This part holds the right-hand pivot of a sensor cradle in front of a round disc.

- Datum: disc centre on its front face; x right, z up, forward away from the disc.
- Disc: M4 screws at x = 20.4, z = ±11.75.
- Cradle: turns about an axis parallel to x, 28 forward and 5 below the centre. A steel ring on its cheek ends at x = 27.04 and has to be clamped against this part by an M6 stud with a hand knob.
- A 4 mm pin, 8.5 from that axis, projects from the ring. It is straight above the axis when the sensor looks down. This part must stop the sensor at 45° forward and 20° back.
- Inside x = 12 the space belongs to the sensor's wires.
- Load: half of 1 kg, hung 56.5 below the pivot; knob clamp force about 800 N.
- 120 a year.

A foot on the disc and a wall beside the cradle make a plain angle, so one bend in 2.66 mm 5052 sheet is enough. This alloy takes the 2.7 mm inside radius, about its own thickness.

The wall's inner face is at x = 27.04, flush with the ring. The knob then squeezes a closed stack instead of bending the wall across a gap. The foot starts at x = 12, clear of the wires, and its two 4.5 mm holes match the disc. Their edges lie only 1.7 mm from the start of the bend, less than the sheet's thickness, and bending would pull them out of round. So they are drilled after the bend, and not cut in the flat blank. The drill comes from the disc's side, where the wall isn't in its way. A simple jig that locates on the wall's inner face also keeps the bend's error out of their distance from it.

The wall has a 6.6 mm hole for the stud and an arc slot 4.3 mm wide round it. The slot's ends are the stops: with the pin's play they allow 65° of swing. The wall reaches 38 mm forward, 10 mm past the pivot, and is 34 mm high, with its front corners rounded to 8 mm where fingers turn the knob.

CAD program (FreeCAD, mm):

```python
"""Right head bracket."""

import math
import FreeCAD as App
import Part
from FreeCAD import Vector

RIGHT = Vector(1, 0, 0)
FRONT = Vector(0, -1, 0)
CLEAR = {2.5: 2.9, 3: 3.4, 4: 4.5, 5: 5.5, 6: 6.6}


def polar(radius, degrees):
    return radius * math.cos(math.radians(degrees)), radius * math.sin(math.radians(degrees))


LEAN_RANGE = (-45, 20)
DISC_R = 23.5
CRADLE_W = 48
RING_T = 3.04
BRACKET_T, BRACKET_BEND, BRACKET_FOOT_X, BRACKET_H, BRACKET_L, BRACKET_R = 2.66, 2.7, 12, 34, 38, 8
BRACKET_X = CRADLE_W / 2 + RING_T + BRACKET_T
CRADLE_PIVOT = (-28, -5)
STOP_R = 8.5
STOP_D = 4
STOP_SLOT = 4.3


def on_disc(angles, y):
    return [Vector(x, y, z) for x, z in (polar(DISC_R, a) for a in angles)]


STOP_SPAN = [90 + a - way * math.degrees((STOP_SLOT - STOP_D) / 2 / STOP_R) for a, way in zip(LEAN_RANGE, (-1, 1))]


def arc_slot(center, radius, span, width):
    """A round-ended slot about center, in the YZ plane, with its angles from +Y towards +Z."""
    def at(r, degrees):
        return center + Vector(0, *polar(r, degrees))

    start, end = span
    middle = (start + end) / 2
    r_in, r_out = radius - width / 2, radius + width / 2
    start_tip = at(radius, start) + Vector(0, *polar(width / 2, start - 90))
    end_tip = at(radius, end) + Vector(0, *polar(width / 2, end + 90))
    arcs = [
        Part.Arc(at(r_out, start), at(r_out, middle), at(r_out, end)),
        Part.Arc(at(r_out, end), end_tip, at(r_in, end)),
        Part.Arc(at(r_in, end), at(r_in, middle), at(r_in, start)),
        Part.Arc(at(r_in, start), start_tip, at(r_out, start)),
    ]
    return Part.Face(Part.Wire([arc.toShape() for arc in arcs]))


inner = BRACKET_X - BRACKET_T
low = -BRACKET_H / 2
bend_x, bend_y = inner - BRACKET_BEND, -BRACKET_T - BRACKET_BEND


def bend_arc(radius):
    """The quarter turn of the bend, from the foot to the upright side."""
    dx, dy = polar(radius, 45)
    return Part.Arc(
        Vector(bend_x, bend_y + radius, low),
        Vector(bend_x + dx, bend_y + dy, low),
        Vector(bend_x + radius, bend_y, low),
    ).toShape()


foot_end = Part.makePolygon([
    Vector(bend_x, 0, low),
    Vector(BRACKET_FOOT_X, 0, low),
    Vector(BRACKET_FOOT_X, -BRACKET_T, low),
    Vector(bend_x, -BRACKET_T, low),
])
side_end = Part.makePolygon([
    Vector(inner, bend_y, low),
    Vector(inner, -BRACKET_L, low),
    Vector(BRACKET_X, -BRACKET_L, low),
    Vector(BRACKET_X, bend_y, low),
])
angle = Part.Wire(foot_end.Edges + [bend_arc(BRACKET_BEND)] + side_end.Edges + [bend_arc(BRACKET_BEND + BRACKET_T)])
bracket = Part.Face(angle).extrude(Vector(0, 0, BRACKET_H))

corners = [
    e for e in bracket.Edges
    if abs(e.CenterOfMass.y + BRACKET_L) < 1e-4 and abs(abs(e.CenterOfMass.z) - BRACKET_H / 2) < 1e-4
]
bracket = bracket.makeFillet(BRACKET_R, corners)

pivot = Vector(inner, *CRADLE_PIVOT)
bracket = bracket.cut(arc_slot(pivot, STOP_R, STOP_SPAN, STOP_SLOT).extrude(RIGHT * BRACKET_T))

# The foot's two holes end 1.7 mm from the bend: drill them after bending, from the disc's side, not in the flat blank
for p in on_disc((30, 330), 0):
    bracket = bracket.cut(Part.makeCylinder(CLEAR[4] / 2, BRACKET_T, p, FRONT))
bracket = bracket.cut(Part.makeCylinder(CLEAR[6] / 2, BRACKET_T, pivot, RIGHT))

result = bracket
Part.show(result)
```
